- Inner half of a two-part strap that holds the left boot's forefoot in a robot's sandal. It must open wide for the boot and close by hand, with gloves on.
- Datum: the rear one of three level fixing holes in the sandal's inner rim. The others are 26 and 51 mm ahead. Each takes a 5.5 mm sleeve nut, whose flange, 10 mm wide and 1 mm thick, lies on the strap's boot side.
- The rim's inside face is 58 mm from the sandal's centreline; the boot is 112 mm wide.
- The boot's upper is about 65 mm above the rear hole, and falls toward the toe by 20°.
- The outer half comes over from the other side and laps on top. It closes on hook-and-loop tape, 30 x 56 mm, sewn to both halves.
- It lifts the suit's foot, about 4 kg, at each step.
- Dust, oil and daily flexing. 5 a year.

A flexible flap that is fixed at one edge opens by itself when the tape is pulled, so no hinge or buckle is needed. I cut it from 2 mm chloroprene sheet with fabric inside: the rubber stands oil and flexing, and the fabric keeps the screw holes from tearing.

Beside the boot there are 58 − 56 = 2 mm, which sets the thickness. The nuts' flanges need 1 mm more, and on a plain rim they would press that far into the boot. So I have asked the sandal's designer for a recess in the rim behind this half: 1 mm deep, open at the top, and 1 mm larger all round than the sheet. It leaves 3 mm of the rim's 4 mm wall. This half is drawn from the recess's floor, 59 mm from the centreline.

The flat is 134 x 108 mm, cut by water jet, since a laser drives hydrogen chloride out of chloroprene. It is fitted flat: cured rubber takes no lasting bend, and springs back when the tape is pulled. It is drawn closed, in one 90° bend of 38 mm radius. The whole piece leans 20°, so its top follows the boot's instep. Past the bend 35 mm lie flat, enough for the 30 mm tape, and the end reaches 16 mm beyond the centreline. The other half can lap fully on it.

The three fixing holes run at a slant across the flat, and so come out level on the rim. The lower edge comes nearest to the front one. It runs 8.1 mm from that hole's centre, which leaves 5.4 mm of sheet to take the pull. At 4.4 mm only 1.7 mm would be left, and the nut's flange would overhang the edge by 0.6 mm. The edge still clears the sandal's footbed by over 2 mm. Seven slots and twenty small holes pattern the upper part.

The part in CadQuery (millimetres):

```python
"""Toe binding left, drawn closed. x runs up the rim and over the boot, y down the instep toward the toe, and z = 0 lies on the floor of the rim's recess.
The origin is where the bend starts; the rear fixing hole is at x = -26, y = 31."""

import math
import cadquery as cq

BINDING_SHEET = 2
BINDING_R = 38
BINDING_SCREWS, SLEEVE_NUT = ((-26, 31), (-17, 55), (-8, 79)), 5.5
BINDING_SLOTS, BINDING_SLOT, BINDING_HOLE = [(46, y) for y in range(20, 63, 7)], (16, 3), 3
WING_HOLES = [(x + 4 * (row % 2), 72 + 6 * row) for row in range(5) for x in range(30, 55, 8)]

t = BINDING_SHEET
allowance = math.radians(90) * (BINDING_R + t / 2)


def bend_plane(x):
    """The plane on the outside of the bend, x along the flat from where the bend starts."""
    angle = x / (BINDING_R + t / 2)
    c, s = math.cos(angle), math.sin(angle)
    r = BINDING_R + t
    return cq.Plane(origin=(r * s, 0, r * (1 - c)), xDir=(c, 0, s), normal=(-s, 0, c))


def toe_edge(x):
    """The y of the sloping edge on the toe side, in the flat."""
    return 91 + (x + 12) * (108 - 91) / (66 + 12)


def sheet(plane, nodes):
    """A flat piece of the sheet; a node is x, y and the corner's radius."""
    body = cq.Workplane(plane).polyline([(x, y) for x, y, _ in nodes]).close().extrude(t)
    for x, y, r in nodes:
        if r:
            corner = plane.toWorldCoords((x, y, t / 2)).toTuple()
            body = body.edges(cq.selectors.NearestToPointSelector(corner)).fillet(r)
    return body


# the flat on the rim
rim = sheet(
    cq.Plane.XY(),
    [(0, toe_edge(0), 0), (-12, 91, 4), (-39, 23, 4), (-8, 0, 20), (0, 0, 0)],
)

# the bend, which narrows along the sloping edge
sections = []
for k in range(9):
    x = k / 8 * allowance
    plane, y = bend_plane(x), toe_edge(x)
    corners = [(0, 0, 0), (0, y, 0), (0, y, t), (0, 0, t)]
    sections.append(cq.Wire.makePolygon([plane.toWorldCoords(p) for p in corners], close=True))
bend = cq.Workplane(obj=cq.Solid.makeLoft(sections))

# the wing over the instep
top = [(66, 0, 4), (80, 38, 8), (96, 43, 3), (96, 106, 6), (66, 108, 20)]
wing = sheet(
    bend_plane(allowance),
    [(0, 0, 0), *[(x - allowance, y, r) for x, y, r in top], (0, toe_edge(allowance), 0)],
)

binding = rim.union(bend).union(wing)

# fixing holes
binding = binding.cut(
    cq.Workplane("XY", origin=(0, 0, -t)).pushPoints(BINDING_SCREWS).circle(SLEEVE_NUT / 2).extrude(3 * t)
)

# slots and holes, each square to the bend at its centre
for x, y in BINDING_SLOTS:
    binding = binding.cut(
        cq.Workplane(bend_plane(x)).workplane(offset=-t).center(0, y).slot2D(*BINDING_SLOT).extrude(3 * t)
    )
for x, y in WING_HOLES:
    binding = binding.cut(
        cq.Workplane(bend_plane(x)).workplane(offset=-t).center(0, y).circle(BINDING_HOLE / 2).extrude(3 * t)
    )

result = binding
```
